At the end away from the drive, this part carries a roller door's drum on top of the right post. From the drum's axis, with x toward the machine's wall and y up, a flange bearing for a 20 journal takes two M10 bolts at x = ±45, three 40 square tie tubes with M8 threads in their ends meet the part at (-51, 80), (-51, -80) and (62, 80), and the post, which ends at y = -100, has two 9 holes in its side at x = 58, y = -120 and -180, reached only from outside; the wall's face is at x = 84 and the post's back sheet begins at 82.5. If the curtain catches at this end, the drive's peak pull of 900 N comes on top of about 100 N of weight, all downward; there is room for 240 outward and 350 upward, and 240 are needed a year.

All the joints lie in one plane, so a flat plate does the job: S235, 6 thick, laser-cut, tapped and powder-coated.

The upper part is 172 x 200, just high enough for the tie tubes' ends to bear fully. Its two outer corners are cut off by 17, up to the tubes' corners. A 35 hole keeps clear of the journal, and the bearing's bolts pass through 11 holes.

A tail 40 wide goes 100 down into the post. It has two M8 threads, because the post's screws come from outside and a nut inside would be out of reach. The tail ends at x = 78, clear of the post's back sheet and its bend.

The load hangs 58 to the side of the screws. At the upper thread, 8 wide, 1000 x 58 / (6 x (40³ - 8³) / 240) = 37 MPa of bending and 5 MPa of direct load make 42 MPa, against a yield of 235. The screws, 60 apart, hold the turning moment with 1000 x 58 / 60 = 970 N each.

The model, in CadQuery:

```python
"""Idle head plate."""

import cadquery as cq

MODULE_L = 800
FACE = -MODULE_L
POST_D = 76
CURTAIN_Y = FACE - POST_D / 2
CURTAIN_T = 0.8
DRUM_D = 76
ROLL_TURNS = 8
ROLL_PITCH = 0.85
ROLL_R = DRUM_D / 2 + ROLL_TURNS * ROLL_PITCH + CURTAIN_T
DRUM_Y, DRUM_Z = CURTAIN_Y - CURTAIN_T / 2 - ROLL_R, 2250
JOURNAL_D = 20
HEAD_PLATE_T, HEAD_PLATE_D, HEAD_H, HEAD_CORNER = 6, 172, 200, 17
TAIL_Y, TAIL_W, TAIL_L, TAIL_SCREW_Z = -26, 40, 100, (2070, 2130)  # the plate's tail in the post
TIES = [(-51, 80), (-51, -80), (62, 80)]  # x, y from the drum's axis
BEARING_BOLTS = 90
CLEAR = {3: 3.4, 4: 4.5, 5: 5.5, 6: 6.6, 8: 9, 10: 11}

TAIL_HOLES = [(FACE - DRUM_Y + TAIL_Y, z - DRUM_Z) for z in TAIL_SCREW_Z]  # tapped M8
BEARING_EARS = [(-BEARING_BOLTS / 2, 0), (BEARING_BOLTS / 2, 0)]


def head_plate():
    """Origin on the drum's axis; x points to the wall, y up. Its tail stands in the post."""
    back = FACE - DRUM_Y
    tail = (
        cq.Workplane("XY", origin=(back + TAIL_Y, -HEAD_H / 2, 0))
        .rect(TAIL_W, 2 * TAIL_L)
        .extrude(HEAD_PLATE_T)
        .edges("|Z")
        .fillet(5)
    )
    return (
        cq.Workplane("XY", origin=(back - HEAD_PLATE_D / 2, 0, 0))
        .rect(HEAD_PLATE_D, HEAD_H)
        .extrude(HEAD_PLATE_T)
        .edges("|Z and <X")
        .chamfer(HEAD_CORNER)
        .union(tail)
        .faces(">Z")
        .workplane(origin=(0, 0, 0))
        .pushPoints([(0, 0)])
        .hole(JOURNAL_D + 15)
        .pushPoints(BEARING_EARS)
        .hole(CLEAR[10])  # UCFL204
        .pushPoints(TIES)
        .hole(CLEAR[8])
        .pushPoints(TAIL_HOLES)
        .hole(8)
    )


result = head_plate()
```
